Background: this piece closes the underside of a small steering servo for radio-controlled cars and holds its circuit board. Datum: centre of the underside, z up.

- Plan 20 x 40 mm at most.
- The metal case above lands at z = 5.45; its outer edge hangs down to z = 5.15. A 0.6 mm sealing cord lies in the joint, squeezed to 0.45 mm. The case's inner walls stand at x = ±8.5 and y = -18.65.
- Four 2 mm screws come from below at x = ±7.5, y = ±17.5. Their heads are 3.5 x 1.3 mm and must lie below the surface, each with a 2 x 0.5 mm O-ring.
- Board 16 x 33.6 mm, its corners cut out round the screws and its sides notched at y = 13.7, underside at z = 2.25, with 1.2 mm free below it. The motor's tags, soldered in at y = -9.1, hold one end; the other rests on a foam pad, 10 x 3 mm and 2 mm thick before it is squeezed, glued to the floor at y = 12.1.
- Motor cap 15.8 mm across at y = -9.1, from z = 3.05 up.
- Rubber lead grommet, neck 6 x 3 mm, centred at z = 3.5 in the +y wall, dropped in from above. A rib on it, its outer face at y = 18.9, rises to the metal case and backs the sealing cord over the neck.
- Mud, splashes and knocks.
- 20,000 a year.

The base is a shallow tray with many small features, so I mould it in PA6-GF30, drafted 1 degree. The floor is 0.9 mm, which leaves 1.35 mm under the board.

The rim stands at z = 5. Inside it a spigot rises 0.45 mm to meet the case, and the sealing cord lies round that spigot. The screws' clamping force therefore passes from plastic to metal face to face, and the cord's squeeze does not depend on how hard they are tightened.

Posts round the screws carry the clamp. Each has a 1.6 mm counterbore, which sinks the head by 0.3 mm, and a smaller step above it for the O-ring.

Four tabs, 2 mm wide, reach 1.2 mm up into the case. They leave 0.1 mm of play at each side and 0.25 mm at the -y end, and ribs below stiffen them. The grommet's notch is open at the top, so the grommet goes in with its lead already soldered.

CAD program (build123d, mm):

```python
"""Base."""

from build123d import *

WIDTH, LENGTH, CORNER_R = 20, 40, 1.2
BASE_H = 5
INSIDE_R = 0.4  # inside corners of mouldings
FIT = 0.1  # play a side between the side tabs and the case above
LEAD_IN = 0.3
SCREW_INSET = 2.5  # case screws from the sides and ends
SCREW_CLEAR_D = 2.2
SCREW_GLAND_D = 2.8
SCREW_GLAND_H = 0.7
GLAND_H = 0.45
SPIGOT_INSET = 1.1
CORNER_INSET = 2.1
MIDDLE_WALL = 1.5
BASE_DRAFT, BASE_EDGE_R = 1, 0.3
FLOOR, BASE_WALL = 0.9, 1.7
COUNTERBORE_D, COUNTERBORE_H, BASE_POST_R = 3.6, 1.6, 2.6
TAB_W, TAB_T, TAB_H, SIDE_TAB_Y, END_TAB_X = 2, 0.9, 1.2, 13.7, 4.4  # tabs that enter the middle case
TAB_RIB_W = 3  # the ribs under the tabs join the screw posts
GROMMET_W = 6
GROMMET_H = 3
GROMMET_R = 0.5
SCREW_X, SCREW_Y = WIDTH / 2 - SCREW_INSET, LENGTH / 2 - SCREW_INSET
UP = (Align.CENTER, Align.CENTER, Align.MIN)


def level(z):
    return Plane.XY.offset(z)


def case_outline(inset):
    """The case's plan drawn in by inset."""
    with BuildSketch() as plan:
        RectangleRounded(WIDTH - 2 * inset, LENGTH - 2 * inset, max(CORNER_INSET - inset, INSIDE_R))
    return plan.sketch


def corner_blocks(radius):
    """The four corners of the plan, reaching that far inside the case screws."""
    with BuildSketch() as blocks:
        with GridLocations(WIDTH, LENGTH, 2, 2):
            RectangleRounded(2 * (SCREW_INSET + radius), 2 * (SCREW_INSET + radius), radius)
    return blocks.sketch


def screw_places():
    return GridLocations(2 * SCREW_X, 2 * SCREW_Y, 2, 2)


def tab_places():
    """Middles of the outer faces of the base's tabs; local +y points to the wall."""
    x, y = WIDTH / 2 - MIDDLE_WALL - FIT, LENGTH / 2 - MIDDLE_WALL - FIT
    return [Location((side * x, SIDE_TAB_Y), -side * 90) for side in (-1, 1)] + [Location((side * END_TAB_X, -y), 180) for side in (-1, 1)]


def grommet_notch():
    """The notch in the base's end wall"""
    with BuildSketch(Plane.XZ.offset(-LENGTH / 2)) as notch:
        with Locations((0, BASE_H)):
            RectangleRounded(GROMMET_W, 2 * GROMMET_H, GROMMET_R)
    return notch.sketch


spigot_top = BASE_H + GLAND_H
with BuildPart() as room:
    with BuildSketch(level(spigot_top)):
        add(case_outline(BASE_WALL))
        add(corner_blocks(BASE_POST_R), mode=Mode.SUBTRACT)
    extrude(amount=FLOOR - spigot_top, taper=BASE_DRAFT)
    below_rim = [e for e in room.edges() if e.center().Z < BASE_H - 1]
    fillet([e for e in below_rim if e.center().Z < FLOOR + 1 or abs(e.center().X) > SCREW_X or abs(e.center().Y) > SCREW_Y], INSIDE_R)
with BuildPart() as base:
    with BuildSketch(level(BASE_H)):
        RectangleRounded(WIDTH, LENGTH, CORNER_R)
    extrude(amount=-BASE_H, taper=BASE_DRAFT)
    fillet(base.edges().group_by(Axis.Z)[0], BASE_EDGE_R)
    with BuildSketch(level(BASE_H)):  # spigot for the seam ring; it lands in the middle case's rebate
        add(case_outline(SPIGOT_INSET))
    extrude(amount=GLAND_H)
    add(room.part, mode=Mode.SUBTRACT)
    with BuildSketch(level(FLOOR)):
        with Locations(*tab_places()), Locations((0, -TAB_T / 2)):
            Rectangle(TAB_RIB_W, TAB_T + 0.2)
    extrude(amount=spigot_top - FLOOR, taper=BASE_DRAFT)
    with BuildSketch(level(spigot_top)):
        with Locations(*tab_places()):
            Rectangle(TAB_W, TAB_T, align=(Align.CENTER, Align.MAX))
    extrude(amount=TAB_H)
    chamfer(base.edges().group_by(Axis.Z)[-1], LEAD_IN)
    extrude(grommet_notch(), 2 * BASE_WALL, mode=Mode.SUBTRACT)
    with screw_places():
        Cylinder(COUNTERBORE_D / 2, COUNTERBORE_H, align=UP, mode=Mode.SUBTRACT)
        Cylinder(SCREW_GLAND_D / 2, COUNTERBORE_H + SCREW_GLAND_H, align=UP, mode=Mode.SUBTRACT)
        Cylinder(SCREW_CLEAR_D / 2, spigot_top, align=UP, mode=Mode.SUBTRACT)

result = base.part
```
